This is the front body of an eight-way keystone jack: it takes the plug, snaps into the panel and carries the rest. In mm back from the face and out from the cable's axis, it meets: an IEC 60603-7 plug, port floor 5.9 below; a 14.7×19.3 panel opening, 1.5 to 2 thick, front at 8; eight spring tips, 0.45 wide, at 2.2; a 10.6×9×1.6 carrier and 14.2×16.8 board, meeting at 19; blade pins 0.5 ahead of the board, 7 above and below; 6.6 high hooks catching at 16.8, 7.7 out. The face is 14.5×16, top at 6.3.

Two levers swing 40 degrees on upright 2.2 bars, 7.2 out and 14.4 back, flattened to 1.4 from 3.1 to 6 above and 3.1 to 9.1 below. With the lever shut, a spur under its upper arm dips to 9.5 above, from 16.6 to 18.7 back and 7.3 to 8.5 out. Each pulls back with 90 N, a plug forward with 50 N. One finger frees the jack. V-0; four mould slides; 1,000,000 yearly.

The body must be a precise socket and a spring at once, so I mould it in PC V-0, which bends without cracking. Cavity and core meet at the plug's catch, 2.4 mm behind the face, and four slides form the outside.

The panel latch is 8.6 mm wide and 1.1 thick, with its barb 9.3 from the root. The barb must sink about 1.0 mm. A finger just behind the panel does that with about 14 N and strains the root by 2.3%. A fixed ramp holds the lower edge.

Each lever's bar lies in a 2.4 mm groove. Two pairs of lips stand 1.6 apart, so the flats pass only with the lever at 90 degrees, well beyond its working swing.

The plug pulls on two shoulders of 1.12 x 1.1 mm, at 20 MPa. A comb with 0.6 mm slots keeps the spring tips apart; its ribs are only 0.9 long, so that they fill. A rear seat locates the carrier with 0.1 mm of play, and side windows take the hooks.

The model, in CadQuery:

```python
"""Housing. The RJ45 port in a keystone nose, and the bearings of both levers."""

import cadquery as cq
from math import radians, sqrt, tan

DRAFT = 0.6
SLOPE = tan(radians(DRAFT))
WALL, EDGE_R, BLEND_R = 1.2, 0.25, 0.4
PLAY = 0.2
SLIP = 0.1
SIDES = (1, -1)
NOSE_W, NOSE_H, NOSE_TOP = 14.5, 16, 6.3
BODY_X, BODY_Z, BODY_END = 8.5, 9.9, 19.8
INNER_X = BODY_X - WALL
PANEL_FRONT, PANEL_BACK = 8, 10.1
LABEL_W, LABEL_H, LABEL_Z, LABEL_DEEP = 13.2, 4, 3.4, 0.1
LATCH_W, LATCH_TIP, LATCH_ROOT, LATCH_Z, LATCH_T, ROOT_BLEND = 8.6, 5.5, 17.3, 8.1, 1.1, 1.8
BARB_TOP, BARB_LAND = 10.4, 0.4
BARB_NOSE = [(6.2, 9.5), (LATCH_TIP, 8.6)]
LATCH_UNDERSIDE = [(LATCH_TIP, LATCH_Z + (LATCH_ROOT - LATCH_TIP) * SLOPE), (LATCH_ROOT, LATCH_Z)]
RAMP_W, RAMP_L, RAMP_H = 8, 2.6, 1.2
POCKET_X, POCKET_W, POCKET_END = 5.2, 1.6, 10.9
POST_Y, WELL_X, WINDOW_END = 12.2, 5.2, 16.8
LUG_Z, LUG_R, LUG_SLOT_Y, LUG_SLOT_W, LUG_SLOT_H = 3.5, 1.8, 11.7, 0.9, 4
PORT_W, PORT_H, PORT_FLOOR, PORT_DEEP = 11.9, 6.8, -5.9, 8.9
SHOULDER_W, TAB_W, CATCH_Y, CATCH_TOP = 6.3, 4.06, 2.4, -7.6
TAB_FLOOR = -8.7  # the floor under the plug's latch is 1 thick, so that it fills
LEAD_IN, SILL_L, SILL_DROP = 0.35, 1.8, 0.7
PINS, PITCH = 8, 1.02
ROOM_W, ROOM_FLOOR, ROOM_TOP = 9.3, -4, 5.2  # the contacts' room
COMB_Y, COMB_L, COMB_SLOT = 2.8, 0.9, 0.6  # the comb for their tips; its ribs are low, so that they fill
BOARD_Z = 8.4
BOARD_Y = 19
BOARD_T = 1.6
CARRIER_W, CARRIER_H, CARRIER_T = 10.6, 9, 1.6
ROW_Z = (2.2, -0.1)
CONTACT_AT = [((n - (PINS - 1) / 2) * PITCH, ROW_Z[n % 2]) for n in range(PINS)]
PIN_L = 2.1
IDC_ROW = 7
HOOK_TIP = 15.7
TRENCH_W = 12.2
TRENCH_H = 1.8
HINGE_X, HINGE_Y, LIP_H = 7.2, 14.4, 2.1
BAR_D, LIP_GAP = 2.2, 1.6
SPUR_Y, SPUR_H, SPUR_L = 17.1, 0.5, 1.6
GROOVE_D = BAR_D + PLAY
GROOVE_Y = HINGE_Y - GROOVE_D / 2
LIPS = [(WALL - BODY_Z, -LUG_Z), (LUG_Z, LUG_Z + LIP_H)]


def forward(y):
    """The plane square to the cable at y, facing the port."""
    return cq.Workplane("XZ", origin=(0, y, 0))


def rearward(y):
    """The same plane, facing the cable."""
    return cq.Workplane(cq.Plane((0, y, 0), (-1, 0, 0), (0, 1, 0)))


def sideways(x):
    """The plane along the cable at x, facing right."""
    return cq.Workplane("YZ", origin=(x, 0, 0))


def span(plane, u0, u1, v0, v1):
    """A rectangle on the plane, by its edges."""
    return plane.center((u0 + u1) / 2, (v0 + v1) / 2).rect(abs(u1 - u0), abs(v1 - v0))


def outline(plane, *corners):
    """A polygon on the plane."""
    return plane.polyline(corners).close()


def room(mouth, floor, width, low, high):
    """A drafted hollow along y, with these sizes at its floor."""
    depth = abs(mouth - floor)
    grow = depth * SLOPE
    plane = forward(mouth) if mouth > floor else rearward(mouth)
    return span(plane, -width / 2 - grow, width / 2 + grow, low - grow, high + grow).extrude(depth, taper=DRAFT)


nose_x, port_top, well_floor = NOSE_W / 2, PORT_FLOOR + PORT_H, NOSE_TOP + LATCH_ROOT * SLOPE

# Nose
housing = (
    outline(sideways(0), (0, NOSE_TOP - NOSE_H), (PANEL_BACK + PLAY, -BODY_Z), (LATCH_ROOT, -BODY_Z),
            (LATCH_ROOT, well_floor), (0, NOSE_TOP))
    .extrude(nose_x, both=True)
    .edges("<Y or (not (|X or |Z))")
    .fillet(EDGE_R)
)
housing = housing.cut(rearward(0).center(0, LABEL_Z).rect(LABEL_W, LABEL_H).extrude(LABEL_DEEP))

# Right half of the body, with a well for the panel latch
housing = housing.union(span(forward(BODY_END), 0, BODY_X, -BODY_Z, NOSE_TOP).extrude(BODY_END - GROOVE_Y))
housing = housing.union(
    outline(cq.Workplane("XY", origin=(0, 0, NOSE_TOP - EDGE_R)),
            (0, BODY_END), (0, LATCH_ROOT), (WELL_X - SLIP, LATCH_ROOT), (WELL_X, GROOVE_Y - PLAY),
            (HINGE_X - PLAY, POST_Y), (BODY_X, POST_Y), (BODY_X, BODY_END))
    .extrude(BODY_Z - NOSE_TOP + EDGE_R)
)
housing = housing.cut(sideways(0).rect(4 * BODY_END, 4 * BODY_Z).extrude(-BODY_X))

# Lugs that stop on the panel
for low, high, corner in ((LUG_Z, NOSE_TOP, "<Y and <Z"), (-BODY_Z, -LUG_Z, "<Y and >Z")):
    housing = housing.union(
        span(sideways(nose_x - EDGE_R), PANEL_BACK, GROOVE_Y, low, high)
        .extrude(BODY_X - nose_x + EDGE_R)
        .edges(corner)
        .fillet(LUG_R)
    )
housing = housing.edges(">X").filter(lambda e: e.Center().y < POST_Y - PLAY).fillet(BLEND_R)
housing = housing.cut(
    sideways(nose_x).center(LUG_SLOT_Y, -BODY_Z).rect(LUG_SLOT_W, 2 * LUG_SLOT_H).extrude(BODY_X - nose_x)
)

# Groove for the lever's bar, and two pairs of lips that keep the bar in
levels = [-BODY_Z, *LIPS[0], *LIPS[1], BODY_Z]
for low, high in zip(levels, levels[1:]):
    gap = (LIP_GAP if (low, high) in LIPS else GROOVE_D) / 2
    mouth_x = sqrt((GROOVE_D / 2) ** 2 - gap ** 2)
    housing = housing.cut(
        cq.Workplane("XY", origin=(HINGE_X, HINGE_Y, low))
        .moveTo(mouth_x, gap)
        .threePointArc((-GROOVE_D / 2, 0), (mouth_x, -gap))
        .lineTo(BAR_D, -gap)
        .lineTo(BAR_D, gap)
        .close()
        .extrude(high - low)
    )
housing = housing.edges("|Z and >X").filter(lambda e: HINGE_Y < e.Center().y < WINDOW_END).fillet(EDGE_R)

# Window for the hook, and a notch for the lever's spur
housing = housing.cut(
    span(sideways(HINGE_X - GROOVE_D / 2 - SLIP), HINGE_Y, WINDOW_END, -LUG_Z, LUG_Z).extrude(BODY_X)
)
housing = housing.cut(
    outline(sideways(INNER_X - PLAY), (SPUR_Y - 2 * SPUR_H, BODY_Z), (SPUR_Y - SPUR_H, BODY_Z - SPUR_H),
            (SPUR_Y, BODY_Z - SPUR_H), (SPUR_Y + SPUR_L, BODY_Z))
    .extrude(BODY_X)
)
housing = housing.mirror("YZ", union=True)

latch = (
    cq.Sketch()
    .polygon([*LATCH_UNDERSIDE, (LATCH_ROOT, well_floor), (LATCH_ROOT + BLEND_R, well_floor),
              (LATCH_ROOT + BLEND_R, LATCH_Z + LATCH_T), (PANEL_FRONT, LATCH_Z + LATCH_T), (PANEL_FRONT, BARB_TOP),
              (PANEL_FRONT - BARB_LAND, BARB_TOP), *BARB_NOSE, LATCH_UNDERSIDE[0]])
    .vertices(cq.selectors.NearestToPointSelector((LATCH_ROOT, LATCH_Z, 0)))
    .fillet(2 * BLEND_R)
)
housing = housing.union(sideways(0).placeSketch(latch).extrude(LATCH_W / 2, both=True))
housing = housing.cut(
    outline(sideways(0), (LATCH_ROOT, LATCH_Z + LATCH_T), (LATCH_ROOT + ROOT_BLEND, BODY_Z), (LATCH_ROOT, BODY_Z))
    .extrude(WELL_X - SLIP, both=True)
)

# Fixed ramp that hooks on the panel's lower edge
housing = housing.union(
    outline(sideways(0), (PANEL_FRONT - RAMP_L, PLAY - BODY_Z), (PANEL_FRONT - BARB_LAND, -BODY_Z - RAMP_H),
            (PANEL_FRONT, -BODY_Z - RAMP_H), (PANEL_FRONT, PLAY - BODY_Z))
    .extrude(RAMP_W / 2, both=True)
)

# Pockets that core out the corners under the port
housing = housing.cut(
    cq.Workplane("XY", origin=(0, 0, PORT_FLOOR - WALL))
    .pushPoints([(side * POCKET_X, POCKET_END / 2) for side in SIDES])
    .rect(POCKET_W, POCKET_END - 2 * WALL)
    .extrude(-BODY_Z)
    .edges("|Z")
    .fillet(BLEND_R)
)

# Port, its latch slots and their lead-ins
housing = housing.cut(room(0, PORT_DEEP, PORT_W, PORT_FLOOR, port_top))
for width, low, high in ((SHOULDER_W, CATCH_TOP, PORT_FLOOR), (TAB_W, TAB_FLOOR, CATCH_TOP)):
    housing = housing.cut(span(rearward(0), -width / 2, width / 2, low, high).extrude(CATCH_Y))
for width, low, high in ((PORT_W, PORT_FLOOR, port_top), (SHOULDER_W, CATCH_TOP, PORT_FLOOR), (TAB_W, TAB_FLOOR, CATCH_TOP)):
    housing = housing.cut(
        outline(cq.Workplane("XY", origin=(0, 0, low)), (-width / 2 - LEAD_IN, 0), (width / 2 + LEAD_IN, 0),
                (width / 2, LEAD_IN), (-width / 2, LEAD_IN))
        .extrude(high - low)
    )
housing = housing.cut(
    outline(sideways(0), (0, TAB_FLOOR - SILL_DROP), (SILL_L, TAB_FLOOR), (0, TAB_FLOOR)).extrude(TAB_W / 2, both=True)
)

# Rooms for the plug's latch and the contacts, the comb, and coring
housing = housing.cut(room(BODY_END, CATCH_Y, SHOULDER_W, TAB_FLOOR, 0))
housing = housing.cut(room(BODY_END, COMB_Y, ROOM_W, ROOM_FLOOR, ROOM_TOP))
for x, _ in CONTACT_AT:
    housing = housing.cut(room(COMB_Y, COMB_Y - COMB_L, COMB_SLOT, 0, ROOM_TOP - SLIP).translate((x, 0, 0)))
housing = housing.cut(room(BODY_END, POCKET_END, ROOM_W + 3 * PLAY, -BOARD_Z, -LUG_Z))

# Seat that locates the carrier; pockets for the hooks, the blades' pins and the board
housing = housing.cut(forward(BOARD_Y).rect(CARRIER_W + SLIP, CARRIER_H + SLIP).extrude(CARRIER_T + SLIP))
housing = housing.cut(forward(BOARD_Y).rect(2 * INNER_X, 2 * LUG_Z).extrude(BOARD_Y - HOOK_TIP + PLAY))
housing = housing.cut(
    forward(BOARD_Y)
    .pushPoints([(0, IDC_ROW), (0, -IDC_ROW)])
    .rect(TRENCH_W, TRENCH_H)
    .extrude(PIN_L - BOARD_T + PLAY)
)
housing = housing.cut(forward(BODY_END).rect(2 * INNER_X, 2 * (BOARD_Z + PLAY)).extrude(BODY_END - BOARD_Y))

result = housing
```
